The lower half of a scanning sonar head, 50 a year, for fresh and sea water. It is full of oil at the sea's own pressure, so it must be tight but bears no pressure difference. The head weighs 0.7 kg with its oil; allow 2 g.

From its underside, z 0, upward:
- It stands on a mount with four 3.4 mm holes on a 15 mm radius; the middle is open from below, for filling.
- A circuit board, 36 mm square, stands on two M3 spacers at opposite corners of a 30.5 mm square, their feet at z 12.
- A cable fitting enters from the side at z 17.5: M10, 15 mm shank, 10 × 1.5 mm O-ring.
- A soft boot, 70.7 mm inside with a 2.5 mm wall, slips on from z 30 up, under a 9 mm band.
- At z 48 lies a motor plate, 68 mm in diameter, with three 3.4 mm holes on a 30.5 mm radius. The motor hangs 20 mm below it, 35 mm square.

It is a round cup with threads from three sides, so I turn it from 6061, then mill and drill it, and anodise it for sea water.

The floor is 12 mm thick, because M3 holes up to 9.5 mm deep enter it from both faces and mustn't break through. The 54 mm bore clears the motor's corners and still leaves a wall of 8.5 mm at the rim for the motor plate's threads.

Up to z 30 it is 77 mm in diameter; above that, 71 mm. The boot stretches 0.3 mm over this land, and the band presses it into two grooves, 2 mm wide and 0.6 mm deep, at z 33.5 and 37.5. They seal and stop the boot from creeping off. Boot and band stay within the 77 mm below, so nothing catches on them.

The side port gets a flat 20 mm wide, since an O-ring can't seal on a curve, and a seat 1.15 mm deep. In the floor's middle a 5 mm thread with its own small seal seat is the filling hole: with the head upside down, the last air leaves there.

CAD program (build123d, mm):

```python
"""Sonar base."""

import math
from collections import namedtuple
from functools import cache
from build123d import *

CORNERS = [(1, 1), (1, -1), (-1, 1), (-1, -1)]
PITCH = {2.5: 0.45, 3: 0.5, 4: 0.7, 5: 0.8, 8: 1.25, 10: 1.5}  # ISO 261, coarse
Tapped = namedtuple("Tapped", "d thread depth")
LEAD_IN = 0.5
PORT_D, PORT_SEAT_D, PORT_SEAT = 10.1, 13.8, 1.15  # M10 bulkhead port with a 10 x 1.5 O-ring
PEN_SHANK = 15
PORT_RELIEF = 4.5
SONAR_D = 77
SONAR_SEAM, SONAR_FLOOR, SONAR_BORE, SONAR_TOP = 30, 12, 54, 48
SONAR_LAND, SONAR_GROOVES, SONAR_GROOVE = 71, (33.5, 37.5), (0.6, 2)  # the band presses the skirt into two grooves
SONAR_PORT_Z, SONAR_PORT_X, SONAR_SPOT = 17.5, -37, 20
OIL_SCREW = 5
OIL_SEAT = (7.6, 0.75)
SONAR_BOLTS_R, SONAR_BOLT_HOLE, M3_HOLE = 15, Tapped(3, 8, 9.5), Tapped(3, 7, 8.5)
SONAR_BOARD_HOLES = 30.5
MOTOR_PLATE_SCREWS_R = 30.5
BELOW = (Align.CENTER, Align.CENTER, Align.MAX)
ABOVE = (Align.CENTER, Align.CENTER, Align.MIN)


def half_section(points, rounds=()):
    """Half of a turned piece, through its axis z. points: (radius, z), or (radius, z, chamfer); rounds: (radius, z, fillet)."""
    with BuildSketch(Plane.XZ) as section:
        Polygon(*[p[:2] for p in points], align=None)
        for p in points:
            if len(p) > 2:
                chamfer(section.vertices().sort_by_distance((*p[:2], 0))[0], p[2])
        for p in rounds:
            fillet(section.vertices().sort_by_distance((*p[:2], 0))[0], p[2])
    return section.sketch


def band(d0, d1, z0, z1):
    """The half section of a plain ring."""
    return half_section([(d0 / 2, z0), (d1 / 2, z0), (d1 / 2, z1), (d0 / 2, z1)])


def groove(d0, d1, z, width):
    revolve(band(d0, d1, z - width / 2, z + width / 2), Axis.Z, mode=Mode.SUBTRACT)


def drill(d, depth):
    Cylinder(d / 2, depth, align=BELOW, mode=Mode.SUBTRACT)


def tap(hole):
    drill(hole.d, hole.thread)
    drill(round(hole.d - PITCH[hole.d], 1), hole.depth)


def facing(origin, normal):
    """A place on a face, with its z out of the face."""
    return Plane(origin, z_dir=normal).location


def polar(radius, degrees):
    return radius * math.cos(math.radians(degrees)), radius * math.sin(math.radians(degrees))


def square(length, width=None):
    return [(sx * length / 2, sy * (width or length) / 2) for sx, sy in CORNERS]


SONAR_BOLTS = [polar(SONAR_BOLTS_R, 90 * k) for k in range(4)]
MOTOR_PLATE_SCREWS = [polar(MOTOR_PLATE_SCREWS_R, 120 * k) for k in range(3)]
SONAR_BOARD_POSTS = square(SONAR_BOARD_HOLES)[1:3]
SONAR_PORT = Plane((SONAR_PORT_X, 0, SONAR_PORT_Z), x_dir=(0, 1, 0), z_dir=(-1, 0, 0)).location


def sonar_base_section():
    return half_section([(0, 0), (SONAR_D / 2, 0, 1), (SONAR_D / 2, SONAR_SEAM, 0.3), (SONAR_LAND / 2, SONAR_SEAM), (SONAR_LAND / 2, SONAR_TOP, 1),
                         (SONAR_BORE / 2, SONAR_TOP, LEAD_IN), (SONAR_BORE / 2, SONAR_FLOOR), (0, SONAR_FLOOR)])


@cache
def make_sonar_base():
    with BuildPart() as part:
        revolve(sonar_base_section(), Axis.Z)
        for z in SONAR_GROOVES:
            groove(SONAR_LAND - 2 * SONAR_GROOVE[0], SONAR_D, z, SONAR_GROOVE[1])
        with Locations([facing((*p, 0), (0, 0, -1)) for p in SONAR_BOLTS]):
            tap(SONAR_BOLT_HOLE)
        with Locations([(*p, SONAR_TOP) for p in MOTOR_PLATE_SCREWS] + [(*p, SONAR_FLOOR) for p in SONAR_BOARD_POSTS]):
            tap(M3_HOLE)
        with Locations(facing((0, 0, 0), (0, 0, -1))):
            drill(*OIL_SEAT)
            drill(OIL_SCREW, SONAR_FLOOR)
        with Locations(SONAR_PORT):
            Cylinder(SONAR_SPOT / 2, 3, align=ABOVE, mode=Mode.SUBTRACT)
            drill(PORT_SEAT_D, PORT_SEAT)
            drill(PORT_D, PORT_RELIEF)
            drill(10, PEN_SHANK)
    return part.part


result = make_sonar_base()
```
